This is the lower half of a bench shaker's case. Datum: drive centre, z up from the bench.

- Meets the cover on a plan 260 mm wide, y −230 to 153, corner radius 13. The seam is at z 52 in front, then climbs from y −215 at 28° to 89. The cover's rebate leaves a 1.2 mm outer skin and is 2.7 mm deep.
- Six cover bosses at x ±115.5: z 70.9 at y −192, z 93 at y −60 and 128. They take 3.5 mm screws with 6.6 mm heads, from below.
- A 6.8 kg base, x ±107 and y −178 to 122, rests at z 21, with 8.5 mm locating holes at (±70, 0) and M5 threads at (±90, −100), (±90, 50), (±99, −166) and (±91, 110). The last four also hold feet, 52 mm wide at the bench and 45 mm at their tops at z 18, on 10 mm sleeves.
- Back wall: rocker switch, cut-out 13 × 19.6; DC socket on an inner plate with two M3 countersunk screws 36 mm apart. Keep drips off both.
- Air, buzzer sound and stray liquid must get out near the front.
- Wiped with ethanol. 3,000 a year.

A deep tub with bosses, ports and a stepped seam, needed 3,000 times a year, suits injection moulding in ABS, with walls of 2.5 mm. The walls draw in toward the bottom, by 3.5 mm at the sides and 2 mm at the back, so the tub leaves the mould straight. Only the back wall's ports and hoods need a slide.

The 3 mm floor is clamped between feet and base, so on the bench it does not carry the 6.8 kg in bending. It does when the shaker is lifted by its sides: the whole 12.8 kg puts 63 N on each hand, 17 mm from the base's edge. Over a hand's 80 mm that is 63 × 17 / (80 × 3² / 6) = 9 MPa, against about 40 MPa for ABS. Two hollow cones, 8 mm at the root, locate the base before its screws go in.

Six pillars rise to the cover's bosses. Each is 11 mm across at the top with a 7.4 mm well, so a 6.6 mm screw head passes up from below. A 1.2 mm rib ties each pillar to the wall.

A lip 2.5 mm high enters the cover's rebate with 0.2 mm play. Arched hoods stand 5 mm out over switch and socket. Seventeen slots of 18 × 2.5 mm in the front of the floor let out air, sound and liquid.

The model, in FreeCAD:

```python
"""Lower housing."""

import math
import FreeCAD as App
import Part
from FreeCAD import Vector

M3_CLEAR = 3.4
M3_SUNK = (5.5, 1.65)


def tan(degrees):
    return math.tan(math.radians(degrees))


def pair(x, y):
    return [(-x, y), (x, y)]


HALF, FRONT, BACK, CORNER, WALL = 130, -230, 153, 13, 2.5
BOTTOM, FLOOR, BOTTOM_R = 18, 21, 3
TUCK_SIDE, TUCK_FRONT, TUCK_BACK = 3.5, 23, 2  # how far the tub draws in toward its bottom
SLOPE = 28
SEAM_LOW, SEAM_HIGH, SEAM_FLAT = 52, 89, 15
SEAM_KNEE = FRONT + SEAM_FLAT
SEAM_RUN = (SEAM_HIGH - SEAM_LOW) / tan(SLOPE)
SEAM_LAND = 0.5  # each half's draft runs on this far past the seam
LIP_IN = 1.4
LIP_H = 2.5
DECK_Z = 108
PANEL_KNEE = -150.5
CASE_X, CASE_YS, CASE_BOSS = 115.5, (-192, -60, 128), 15  # six case screws
CASE_SCREWS = [(x, y, min(DECK_Z, DECK_Z + (y - PANEL_KNEE) * tan(SLOPE)) - CASE_BOSS) for row in CASE_YS for x, y in pair(CASE_X, row)]
WELL_D = 7.4
PILLAR_D = 11
CASE_HOLE = 3.9
FEET = pair(99, -166) + pair(91, 110)
SLEEVE_HOLE = 11.5
BASE_SCREWS, FLOOR_HOLE = pair(90, -100) + pair(90, 50), 6.5
BASE_PINS = pair(70, 0)
BASE_PIN = (8, 6, 8)
VENTS, VENT, VENT_PITCH, VENTS_AT = 17, (18, 2.5), 8, (0, -191)  # in the floor, in front of the base: air, the buzzer's sound and spills get out
BACK_X, BACK_Z = Vector(-1, 0, 0), Vector(0, SEAM_HIGH + SEAM_LAND - BOTTOM, -TUCK_BACK)
BACK_PLANE = App.Placement(Vector(0, BACK - TUCK_BACK, BOTTOM), App.Rotation(BACK_X, BACK_Z.cross(BACK_X), BACK_Z, "ZXY"))
SWITCH_AT, SWITCH_CUT = (-67, 36.5), (13, 19.6)
INLET_AT, INLET_WINDOW, INLET_SCREW_X = (78, 39.5), (27, 31), 18
HOODS = [(SWITCH_AT[0], 33, 24, 59, 9), (INLET_AT[0], 61, 20, 63, 22)]  # middle, width, foot, crown, radius
HOOD_T, HOOD_OUT, PORT_DRAFT = 2.2, 5, 3.5
INLET_SCREWS = [(INLET_AT[0] + x, INLET_AT[1]) for x, _ in pair(INLET_SCREW_X, 0)]


def line(a, b):
    return Part.LineSegment(Vector(*a), Vector(*b)).toShape()


def arc(a, b, c):
    return Part.Arc(Vector(*a), Vector(*b), Vector(*c)).toShape()


def drafted_box(x, y, z, length, width, height, draft):
    """A block on the middle of its first face, widening by the draft along its height."""
    ends = []
    for h in (0, height):
        a = length / 2 + abs(h) * tan(draft)
        b = width / 2 + abs(h) * tan(draft)
        corners = [(-a, -b), (a, -b), (a, b), (-a, b), (-a, -b)]
        ends.append(Part.makePolygon([Vector(x + i, y + j, z + h) for i, j in corners]))
    return Part.makeLoft(ends, True, True)


def outline(inset, low, high, front=0.0, back=0.0):
    """The edges of the housing's plan, which steps from height low at the nose to high behind it. inset: of the sides, of the corner radius."""
    x, y0, y1, r = HALF - inset[0], FRONT + inset[0] + front, BACK - inset[0] + back, CORNER - inset[1]
    bulge = r * (1 - math.sqrt(0.5))
    right = [(x - r, y0, low), (x - bulge, y0 + bulge, low), (x, y0 + r, low), (x, y0 + r + SEAM_FLAT - CORNER, low),
             (x, SEAM_KNEE + SEAM_RUN, high), (x, y1 - r, high), (x - bulge, y1 - bulge, high), (x - r, y1, high)]
    left = [(-i, j, k) for i, j, k in reversed(right)]
    curves = []
    # the left side runs from back to front, so its points are mirrored in reverse
    for p, q in ((right, left), (left, right)):
        curves += [arc(p[0], p[1], p[2]), line(p[2], p[3]), line(p[3], p[4]), line(p[4], p[5]), arc(p[5], p[6], p[7]), line(p[7], q[0])]
    return curves


def walled(*plans):
    """A solid with straight walls from each outline to the next."""
    walls = [Part.makeRuledSurface(a, b) for lower, upper in zip(plans, plans[1:]) for a, b in zip(lower, upper)]
    shell = Part.makeCompound(walls + [Part.Face(Part.Wire(plans[0])), Part.Face(Part.Wire(plans[-1]))])
    shell.sewShape()
    return Part.makeSolid(shell)


def under_seam(lift=0.0):
    points = [(-300, -50), (300, -50), (300, SEAM_HIGH + lift), (SEAM_KNEE + SEAM_RUN, SEAM_HIGH + lift),
              (SEAM_KNEE, SEAM_LOW + lift), (-300, SEAM_LOW + lift), (-300, -50)]
    profile = Part.makePolygon([Vector(-200, y, z) for y, z in points])
    return Part.Face(profile).extrude(Vector(400, 0, 0))


def lip_band(inset, low, high):
    band = Part.makeBox(2 * (HALF - inset), BACK - FRONT - 2 * inset, DECK_Z, Vector(inset - HALF, FRONT + inset, 0))
    band = band.makeFillet(CORNER - inset, [e for e in band.Edges if e.BoundBox.ZLength > 1])
    return band.common(under_seam(high)).cut(under_seam(low))


def tub_body(wall):
    """The tub, solid and drafted from its stepped seam; with a wall, the room inside it."""
    rake = wall / 5
    body = walled(outline((wall + TUCK_SIDE, wall), BOTTOM, BOTTOM, TUCK_FRONT - TUCK_SIDE + rake, TUCK_SIDE - TUCK_BACK),
                  outline((wall, wall), SEAM_LOW + SEAM_LAND, SEAM_HIGH + SEAM_LAND, rake),
                  outline((wall - 0.8, wall), DECK_Z, DECK_Z, rake))
    if wall:
        level = BOTTOM + (FLOOR - BOTTOM) * wall / WALL
        return body.cut(Part.makeBox(400, 600, level, Vector(-200, -300, 0)))
    return body.makeFillet(BOTTOM_R, [e for e in body.Edges if e.BoundBox.ZMax < BOTTOM + 0.1])


def vent(x, y):
    """One slot through the floor, widening downward."""
    length, width = VENT
    straight = (length - width) / 2
    depth = FLOOR - BOTTOM + 1
    ends = []
    for z, r in ((FLOOR, width / 2), (FLOOR - depth, width / 2 + depth * tan(2))):
        a, b = (x + r, y - straight, z), (x + r, y + straight, z)
        c, d = (x - r, y + straight, z), (x - r, y - straight, z)
        ends.append(Part.Wire([line(a, b), arc(b, (x, y + straight + r, z), c),
                               line(c, d), arc(d, (x, y - straight - r, z), a)]))
    return Part.makeLoft(ends, True, True)


def tub_wells():
    """The screw wells, the hollows of the base's pins and the holes in the floor."""
    wells = []
    for x, y, z in CASE_SCREWS:
        depth = z - WALL - BOTTOM + 1
        wells.append(Part.makeCone(WELL_D / 2, WELL_D / 2 + depth * tan(1), depth, Vector(x, y, z - WALL), Vector(0, 0, -1)))
        wells.append(Part.makeCylinder(CASE_HOLE / 2, WALL, Vector(x, y, z - WALL)))
    for places, d in ((FEET, SLEEVE_HOLE), (BASE_SCREWS, FLOOR_HOLE)):
        for x, y in places:
            wells.append(Part.makeCylinder(d / 2, FLOOR - BOTTOM + 1, Vector(x, y, BOTTOM - 1)))
    for x, y in BASE_PINS:
        wells.append(Part.makeCone(BASE_PIN[0] / 2 - 1.5, BASE_PIN[1] / 2 - 1.5, FLOOR - BOTTOM + BASE_PIN[2] - 2, Vector(x, y, BOTTOM)))
    for i in range(VENTS):
        wells.append(vent(VENTS_AT[0] + (i - (VENTS - 1) / 2) * VENT_PITCH, VENTS_AT[1]))
    return wells


def tub_ports():
    """Cut-outs for the rocker switch and the inlet plate, with the plate's two countersunk holes."""
    inner, depth = -WALL - 0.1, WALL + 1
    ports = [drafted_box(*SWITCH_AT, inner, *SWITCH_CUT, depth, PORT_DRAFT),
             drafted_box(*INLET_AT, inner, *INLET_WINDOW, depth, PORT_DRAFT)]
    for x, y in INLET_SCREWS:
        r = M3_CLEAR / 2 - 0.1
        ports.append(Part.makeCone(r, r + depth * tan(PORT_DRAFT), depth, Vector(x, y, inner)))
        ports.append(Part.makeCone(3 / 2, 3 / 2 + 2, 2, Vector(x, y, -M3_SUNK[1])))
    return [port.transformed(BACK_PLANE.toMatrix()) for port in ports]


def hood(middle, width, foot, crown, radius):
    """An arch over switch or socket that keeps drips off."""
    sections = []
    for out in (-0.5, HOOD_OUT):
        thin = out * tan(PORT_DRAFT)
        arches = []
        for inset in (thin, HOOD_T - thin):
            x, y, r = width / 2 - inset, crown - inset, radius - inset
            bulge = r * (1 - math.sqrt(0.5))
            points = [(-x, foot + thin), (-x, y - r), (bulge - x, y - bulge), (r - x, y),
                      (x - r, y), (x - bulge, y - bulge), (x, y - r), (x, foot + thin)]
            arches.append([(middle + i, j, out) for i, j in points])
        outer, inner = arches[0], arches[1][::-1]
        edges = []
        for p, q in ((outer, inner), (inner, outer)):
            edges += [line(p[0], p[1]), arc(p[1], p[2], p[3]), line(p[3], p[4]), arc(p[4], p[5], p[6]), line(p[6], p[7]), line(p[7], q[0])]
        sections.append(Part.Wire(edges))
    return Part.makeLoft(sections, True, True).transformed(BACK_PLANE.toMatrix())


def tub_pillars():
    pillars = []
    for x, y, z in CASE_SCREWS:
        height = z - FLOOR + 1
        pillars.append(Part.makeCone(PILLAR_D / 2, PILLAR_D / 2 + height * tan(1), height, Vector(x, y, z), Vector(0, 0, -1)))
        # a rib ties each pillar to the wall
        pillars.append(drafted_box(x + math.copysign(9, x), y, z - 12, 10, 1.2, FLOOR - 1 - z + 12, 0.55))
    for x, y in BASE_PINS:
        pillars.append(Part.makeCone(BASE_PIN[0] / 2, BASE_PIN[1] / 2, BASE_PIN[2], Vector(x, y, FLOOR)))
    return pillars[0].multiFuse(pillars[1:]).common(tub_body(WALL / 2))


tub = tub_body(0).common(under_seam())
tub = tub.fuse(lip_band(LIP_IN, 0, LIP_H))
tub = tub.cut(tub_body(WALL))
tub = tub.multiFuse([tub_pillars()] + [hood(*sizes) for sizes in HOODS])
tub = tub.cut(tub_wells() + tub_ports())

result = tub.removeSplitter()
Part.show(result)
```
